This is the glossy brow of a humanoid robot's face. It closes the face opening above the sensors' window and hides the camera's mount.

Datum: trunk origin, x forward, y left, z up.

- **Head surface, to be met flush:** sections at z 400, 430 and 451 are rounded rectangles (superellipses) with half widths 52.5, 55 and 52.5, front at x 85, 89 and 91, exponent about 3.1.
- **Rim opening, which holds the edge:** a cone from the point (−45, 0, 400). At x 55 it passes (y, z) = (0, 437.5), (±17.9, 436.7), (±33.7, 435.2), (±43.7, 421.1) and (±42.6, 394.7).
- **Window below:** its top edge is at z 413.9 where x is 80, and falls 1.5° forward. Its outer face lies 1.6 mm behind the head surface in the middle and about 1.8 mm towards the sides.

It is fitted from the front after the window. It carries no load but knocks and wiping. It must look dark and glossy. 2,000 a year.

Head, rim and window settle the outline, which leaves material, thickness and edges. I mould it in polycarbonate, coloured through. It takes knocks, and the gloss comes from the mould, so it needs no paint. Bare polycarbonate scratches easily, though, and wiping would dull it: the outer face must get a clear hard coat before the panel is fitted.

The outer face follows the head's surface, and the inner face lies 2 mm behind it in the middle and about 2.2 mm towards the sides. The nearly even wall avoids sink marks in a glossy face.

The side edge lies on the rim's own cone. Since that cone opens forward, the panel goes in from the front and the edge releases from a mould that opens along x. The cone also stops the panel where it is flush. The lower edge starts at z 414 where x is 80 and falls 1.5° forward, parallel to the window's edge. That leaves an even gap of 0.1 mm. In the middle the window's face lies 1.6 mm back, so the 2 mm wall reaches 0.4 mm past it, and about as far towards the sides. Nothing but that gap stays open. Adhesive along the rim holds it, so no screw or clip shows.

The part in build123d (millimetres):

```python
"""Visor."""

import math
from bisect import bisect
from collections import namedtuple
from functools import cache
from itertools import accumulate
from build123d import *

X, Y, Z = Vector(1, 0, 0), Vector(0, 1, 0), Vector(0, 0, 1)
DRAFT = 1.5
SLOPE = math.tan(math.radians(DRAFT))
SEAM = 0.1  # the front of the head's form begins this far ahead of x = 0
Form = namedtuple("Form", "along across rows start end crease", defaults=("shut", "shut", None))


def on_side(value, side):
    return value[side > 0] if isinstance(value, tuple) else value


def gaps(rows):
    return [math.hypot(b[0] - a[0], max(abs(v - u) for u, v in zip(a[1:4], b[1:4]))) for a, b in zip(rows, rows[1:])]


def between(rows, keys, key):
    k = min(max(bisect(keys, key), 1), len(rows) - 1)
    t = min(max((key - keys[k - 1]) / (keys[k] - keys[k - 1]), 0), 1)
    return [u + (v - u) * t for u, v in zip(rows[k - 1], rows[k])]


def rounded(row, length):
    """Rows that close a form beyond this row."""
    s, a0, a1, depth, n = row
    middle, half = (a0 + a1) / 2, (a1 - a0) / 2
    turns = [math.radians(a) for a in (8, 16, 25, 35, 45, 55, 64, 72, 78, 83)]
    return [(s + length * math.sin(t), middle - half * math.cos(t), middle + half * math.cos(t), depth * (1 - math.sin(t) ** n) ** (1 / n), n) for t in turns]


@cache
def faired(form, side):
    """Close rows on curves that pass through the given ones and never overshoot them."""
    rows = [tuple(on_side(v, side) for v in row) for row in form.rows]
    if not isinstance(form.start, str):
        rows = rounded(rows[0], -form.start)[::-1] + rows
    if not isinstance(form.end, str):
        rows = rows + rounded(rows[-1], form.end)
    steps = gaps(rows)
    rates = [[(v - u) / h for u, v in zip(a, b)] for a, b, h in zip(rows, rows[1:], steps)]
    slopes = [rates[0], *([2 * p * q / (p + q) if p * q > 0 else 0 for p, q in zip(a, b)] for a, b in zip(rates, rates[1:])), rates[-1]]
    out = []
    for k, h in enumerate(steps):
        leave, arrive = (rates[k] if rows[i][0] == form.crease else slopes[i] for i in (k, k + 1))
        for t in (i / math.ceil(2 * h) for i in range(math.ceil(2 * h))):
            out.append([(1 + 2 * t) * (1 - t) ** 2 * a + t * (1 - t) ** 2 * h * p + t * t * (3 - 2 * t) * b + t * t * (t - 1) * h * q
                        for a, b, p, q in zip(rows[k], rows[k + 1], leave, arrive)])
    return out + [list(rows[-1])]


def inset(form, side, wall):
    """The faired rows, moved in by wall (out, if it is negative)."""
    rows = faired(form, side)
    if not wall:
        return rows
    places, (least, most) = [r[0] for r in rows], ((min, max) if wall > 0 else (max, min))
    ball = [(wall * math.sin(t), wall * math.cos(t)) for t in (math.radians(a) for a in range(-80, 81, 8))]
    first, last = (s + way * (-1 if how == "open" else wall) for s, way, how in ((places[0], 1, form.start), (places[-1], -1, form.end)))
    out = []
    for s in [first, *(s for s in places if first + 0.01 < s < last - 0.01), last]:
        near = [(between(rows, places, s + ds), dn) for ds, dn in ball]
        out.append([s, most(r[1] + dn for r, dn in near), least(r[2] - dn for r, dn in near), least(r[3] - dn for r, dn in near), between(rows, places, s)[4]])
    return [r for r in out if r[2] - r[1] > 5 and r[3] > 3]


def lofted(form, pull, side, wall=0.0, parting=0.0, seam=SEAM):
    """One side of a form as a smooth solid. Its sides and square ends lean in by the draft."""
    rows = inset(form, side, wall)
    run, up, places = [0, *accumulate(gaps(rows))], pull * side, [r[0] for r in rows]
    middle, half = (places[0] + places[-1]) / 2, (places[-1] - places[0]) / 2

    def section(s, a0, a1, depth, n):
        full, centre, wide = min((0.5 ** (1 / n) - 0.5) / 0.375, 0.995), (a0 + a1) / 2, (a1 - a0) / 2
        top = wide - min(SLOPE * depth, 0.3 * wide)
        knee = wide + (top - wide) * full
        net = [(wide, seam), (knee, full * depth), (full * top, depth), (-full * top, depth), (-knee, full * depth), (-wide, seam)]
        poles = [form.along * (s - SLOPE * h * (s - middle) / half) + form.across * (centre + a) + up * h + pull * parting for a, h in net]
        return Wire([Edge.make_bspline(poles, [0, 0, 0, 0, 0.5, 0.5, 1, 1, 1, 1], 3), Edge.make_line(poles[-1], poles[0])])

    breaks = [0, *([between([[v] for v in run], places, form.crease)[0]] if form.crease else []), run[-1]]
    pieces = []
    for a, b in zip(breaks, breaks[1:]):
        count = min(max(round((b - a) / 7), 6), 36)
        pieces.append(Solid.make_loft([section(*between(rows, run, a + (b - a) * k / count)) for k in range(count + 1)]).faces())
    return Solid(Shell([*(face for crown, base, *_ in pieces for face in (crown, Face(base.outer_wire()))), pieces[0][2], pieces[-1][3]]))


Panel = namedtuple("Panel", "outer inner outline holes widens", defaults=(False,))  # what lies between two skins, inside an outline
HEAD_FORM = Form(Z, Y, ((330, -28, 28, (29, 46), 2), (335, -29, 29, (29.5, 65), (2, 2.3)), (350, -35, 35, (37, 76), (2, 2.7)), (376, -46, 46, (54, 82), (2.1, 3)),
                        (400, -52.5, 52.5, (65.5, 85), (2.1, 3.1)), (430, -55, 55, (67.5, 89), (2.1, 3.2)), (451, -52.5, 52.5, (61, 91), (2.1, 3)), (463, -47.5, 47.5, (53, 79), (2.1, 2.6)),
                        (475, -39, 39, (41, 61), 2.2), (484, -26, 26, (27, 40), 2), (488.5, -14, 14, (14, 21), 2), (490, -4, 4, (4, 6), 2)))
FACE_OUTLINE = ((89, 0, 455), (87, 24, 453), (73, 42, 445), (60, 49.5, 423), (56, 46.5, 394), (55, 37.5, 367), (58, 23.5, 347), (68, 0, 338))
FACE_APEX = Vector(-45, 0, 400)
FACE_RIM, BROW = 3.5, 414


def face_prism(smaller):
    """The shield of the face, as a cone that opens forward."""
    seen = [Vector(p) - FACE_APEX for p in (*FACE_OUTLINE, *((x, -y, z) for x, y, z in FACE_OUTLINE[-2:0:-1]))]
    points = [p * (100 / p.X) for p in seen]
    inward = [X.cross(a - b).normalized() for a, b in zip(points[-1:] + points, points[1:] + points[:1])]
    ends = [[FACE_APEX + (p + n * smaller) * k for p, n in zip(points, inward)] for k in (0.75, 1.4)]
    return Solid.make_loft([Wire([Edge.make_spline(end, periodic=True, parameters=list(range(len(end) + 1)))]) for end in ends])


def face_panel(outer, inner, outline, holes=()):
    return Panel(lofted(HEAD_FORM, X, 1, outer), lofted(HEAD_FORM, X, 1, inner), outline, holes, widens=True)


def visor_panel():
    return face_panel(0, 2, face_prism(FACE_RIM).split(Plane((80, 0, BROW), z_dir=(SLOPE, 0, 1))))


p = visor_panel()

with BuildPart() as part:
    add(p.outline, clean=False)
    add(p.outer, clean=False, mode=Mode.INTERSECT)
    for tool in (p.inner, *p.holes):
        add(tool, clean=False, mode=Mode.SUBTRACT)

result = part.part
```
